This is the inner half of the housing for a soldering iron's temperature controller, which hangs beside a robot. Datum: centre of the front; y back, z up.

- A hood closes both sides and the back: 111.6 mm between its sides, rear wall at y = 108.8, 280 mm high. It has M3 clearance holes in the rear wall at (±35, ±131).
- A thin front plate covers the front. Its screws, M3, are at x = ±48, z = -130, 0 and 130.
- A circuit board stands 12 mm behind the front, on M3 screws at x = ±43, z = 22 and 102. Its display, 51 x 26 mm at z = 85, and three keys, 13 x 10 mm at z = 48 and x = 0 and ±19.5, come through the front.
- A 150 W heater module inside gives off heat. It runs on the mains, so the case needs a protective earth: a wire from the hood ends on an M4 weld stud with a 9 mm flange, inside the front at x = -18, z = -20.
- The hood must come off without loose nuts.
- 300 a year.

With the hood closing sides and back, what remains is front, top and bottom: one strip of sheet, bent to a C. It's 1.21 mm DC01 steel, laser cut, bent and powder coated, which needs no tooling at 300 a year. The earth stud, which the model leaves out, is welded on before coating; its thread and flange are masked, so that the wire's lug meets bare metal.

Return flanges of 16 mm at the back stiffen the open edge and take the hood's screws. All nuts and board posts press into 4.2 mm holes, so nothing is loose when the hood comes off.

The case is 110.6 mm wide, 0.5 mm clear of the hood at each side as bare sheet. Powder on case and hood takes about 0.15 mm a side, which leaves 0.35 mm for the tolerance of the hood's bends. A gap of 0.2 mm would be too little, as only 0.05 mm of it would be left. The flanges' corners are notched to pass the rounded bends of the hood.

The windows are 54 x 29 mm and 16 x 13 mm, well over display and keys; the front plate gives the close fit. Five slots of 44 x 3.5 mm in both top and bottom let warm air rise through.

The model, in CadQuery:

```python
"""Controller case."""

import cadquery as cq

SIDES = (-1, 1)
CLINCH_HOLE = 4.2
COVER_T = 1.21
CASE_W = 114
CASE_H = 280
CASE_D = 110
FACE_SCREWS = [(s * 48, z) for s in SIDES for z in (-130, 0, 130)]
DISPLAY_Z, DISPLAY_SIZE, KEY_Z, KEY_X, KEY_SIZE = 85, (52, 27), 48, (-19.5, 0, 19.5), (14, 11)
PANEL_BOARD_Z = 62
PANEL_BOARD_HOLES = [(a * 43, b * 40) for a in SIDES for b in SIDES]
HOOD_SCREWS = [(a * 35, b * 131) for a in SIDES for b in SIDES]


def upright(y):
    """A workplane across x and z at y; it extrudes toward the front."""
    return cq.Workplane("XZ", origin=(0, y, 0))


def rounded_block(y, depth, height, r):
    """A block across the full width, from y to the rear, with its long edges rounded."""
    return (
        cq.Workplane("XY")
        .box(2 * half, depth, height, centered=(True, False, True))
        .edges("|X")
        .fillet(r)
        .translate((0, y, 0))
    )


def panel_windows(grow):
    return (
        upright(COVER_T)
        .pushPoints([(0, DISPLAY_Z)])
        .rect(DISPLAY_SIZE[0] + grow, DISPLAY_SIZE[1] + grow)
        .pushPoints([(x, KEY_Z) for x in KEY_X])
        .rect(KEY_SIZE[0] + grow, KEY_SIZE[1] + grow)
        .extrude(COVER_T)
        .edges("|Y")
        .fillet(1)
    )


PANEL_POSTS = [(x, PANEL_BOARD_Z + z) for x, z in PANEL_BOARD_HOLES]

half, top, rear = CASE_W / 2 - COVER_T - 0.5, CASE_H / 2, CASE_D - COVER_T  # 0.5 a side for powder and the hood's bends

# bent sheet, open at the sides, with a 16 mm return flange at top and bottom
case = (
    rounded_block(0, rear, CASE_H, 2 * COVER_T)
    .cut(rounded_block(COVER_T, rear - 2 * COVER_T, CASE_H - 2 * COVER_T, COVER_T))
    .cut(upright(rear + 1).rect(2 * half + 2, CASE_H - 2 * 16).extrude(COVER_T + 2))
)

case = case.cut(panel_windows(2)).cut(
    upright(COVER_T).pushPoints(FACE_SCREWS + PANEL_POSTS).circle(CLINCH_HOLE / 2).extrude(COVER_T)
)

# vents, top and bottom
case = case.cut(
    cq.Workplane("XY").center(0, 58).rarray(8, 1, 5, 1).slot2D(44, 3.5, 90).extrude(top, both=True)
)

# the return flanges clear the bends of the hood
case = case.cut(
    cq.Workplane("XY").pushPoints([(-half, rear), (half, rear)]).rect(4, 10).extrude(top, both=True)
)

case = case.cut(upright(rear).pushPoints(HOOD_SCREWS).circle(CLINCH_HOLE / 2).extrude(COVER_T))

result = case
```
